Two 48 V charging contacts sit in this carrier behind an opening in an inspection robot's 1.5 mm steel skirt; a dock pushes each with 50 N, which must reach the chassis without bending the skirt. From the port's centre on the skirt's outer face, the opening is 84 x 26 mm with round ends, and M3 screws for an outer bezel pass 46 mm to either side; each contact is a plate 4 mm thick and 22 mm high, from 2 to 40 mm off centre, its outer corners rounded to 10.5 mm, with an 8 mm boss 4 mm long at 10 mm, and a 10 mm post 8 mm long at 26 mm, whose cable lug leaves sideways. The chassis bridge's upright face lies 23 mm behind and its top 5 mm above the centre, joined by a bend of 9 mm outer radius, with 4.5 mm holes 41 mm behind and 62 mm to either side; 100 are needed a year.

Pockets in front, lug channels behind and ears at the side would need a costly mould, so at 100 a year the carrier is printed in nylon powder. PA12 also insulates.

The body is 21.5 mm deep and fills the gap between skirt and bridge. The dock's 100 N passes through its solid lower bar and the foot of its middle rib into the bridge's face. That face is flat only up to 4 mm below the centre, where the bend begins, so the push also tips the carrier back with 100 N x 4 mm = 0.4 N m, which the screwed ears hold. Two ears, 10 mm thick, lie on the bridge and take tapping screws from below.

The front passes the skirt's opening with 0.4 mm of play all round. Its pockets are 3.5 mm deep, so the 4 mm contacts stand 0.5 mm proud, and 3.6 mm of nylon parts the two poles. Behind them a 6.5 mm wall holds the contacts' screws, and channels 14 mm high let the lugs out sideways.

CAD program (CadQuery, mm):

```python
"""Charge insulator. Takes the dock's push past the skirt: its ribs butt on the caster bridge's leg and its ears lie on the bridge.
The origin is the port's centre on the skirt's outer face; z points out of the robot and y up."""

import cadquery as cq

CLEAR = {2: 2.4, 2.5: 2.9, 3: 3.4, 4: 4.5, 5: 5.5, 6: 6.6, 8: 9}
HALF_L = 425
SETBACK = 16
SKIRT_T = 1.5
CASTER_X = 322
CASTER_H = 104
BRIDGE_HALF = 64
BRIDGE_T = 4
BRIDGE_TOP = CASTER_H + BRIDGE_T
CHARGE_Z, CHARGE_L, CHARGE_H = 103, 104, 38
CHARGE_SCREWS, CONTACT_Y, INSULATOR_BACK = [(-46, 0), (46, 0)], 20, -SKIRT_T - 5
CONTACT_BOSS, CONTACT_POST = (-10, 8, 4), (6, 10, 8)  # place, diameter, length: one is screwed down, the other takes the lead's lug
PORT_SCREW, PORT_EAR_T = (368, 62), 10  # the contacts' insulator butts on the caster bridge, and is screwed to it from below


def contact_face(play=0):
    """A contact's face, centred on the contact, with its ends rounded."""
    return (
        cq.Workplane("XY")
        .polyline([(-18 - play, -11 - play), (20 + play, -11 - play), (20 + play, 11 + play), (-18 - play, 11 + play)])
        .close()
        .extrude(4)
        .edges("|Z and <X").fillet(1)
        .edges("|Z and >X").fillet(10.5)
    )


(boss, boss_d, boss_l), (post, post_d, _) = CONTACT_BOSS, CONTACT_POST
skirt, half, low = HALF_L - SETBACK, CHARGE_L / 2, -CHARGE_H / 2
leg, screws, seat, lug_way = CASTER_X + BRIDGE_HALF - skirt, PORT_SCREW[0] - skirt, BRIDGE_TOP - CHARGE_Z, 7
top, ear = seat + PORT_EAR_T, 2 * (PORT_SCREW[1] - half)
side = [(half, low), (half, lug_way), (half + ear, lug_way), (half + ear, top)]

part = (
    cq.Workplane("XY", origin=(0, 0, leg))
    .polyline(side + [(-x, y) for x, y in side[::-1]])
    .close()
    .extrude(-SKIRT_T - leg)
    .edges("|Z and <Y").fillet(6)
)

# the lugs lie in here
lug_ways = (
    cq.Workplane("XY", origin=(0, 0, leg))
    .pushPoints([(end * (half + 4), 0) for end in (-1, 1)])
    .rect(CHARGE_L, 2 * lug_way)
    .extrude(INSULATOR_BACK - leg)
    .edges("|Z").fillet(3)
)
part = part.cut(lug_ways)

ears = (
    cq.Workplane("XY", origin=(0, 0, screws - ear / 2))
    .pushPoints([(end * PORT_SCREW[1], (top + seat) / 2) for end in (-1, 1)])
    .rect(ear, top - seat)
    .extrude(leg - screws + ear / 2)
)
ear_holes = (
    cq.Workplane("XZ", origin=(0, top, 0))
    .pushPoints([(end * PORT_SCREW[1], screws) for end in (-1, 1)])
    .circle(3.5 / 2)
    .extrude(top - seat)
)
part = part.union(ears).cut(ear_holes)

nose = (
    cq.Workplane("XY", origin=(0, 0, -SKIRT_T))
    .slot2D(CHARGE_L - 20.8, CHARGE_H - 12.8)
    .extrude(3.5 + SKIRT_T)
)
pocket = contact_face(0.2).translate((CONTACT_Y, 0, 0))
part = part.union(nose).cut(pocket).cut(pocket.rotate((0, 0, 0), (0, 0, 1), 180))

result = (
    part.copyWorkplane(cq.Workplane("XY"))
    .pushPoints(CHARGE_SCREWS)
    .hole(CLEAR[3], -INSULATOR_BACK)
    .pushPoints([(end * (CONTACT_Y + post), 0) for end in (-1, 1)])
    .hole(post_d + 0.4, -INSULATOR_BACK)
    .pushPoints([(end * (CONTACT_Y + boss), 0) for end in (-1, 1)])
    .cboreHole(CLEAR[3], boss_d + 0.4, boss_l + 0.2, -INSULATOR_BACK)
)
```
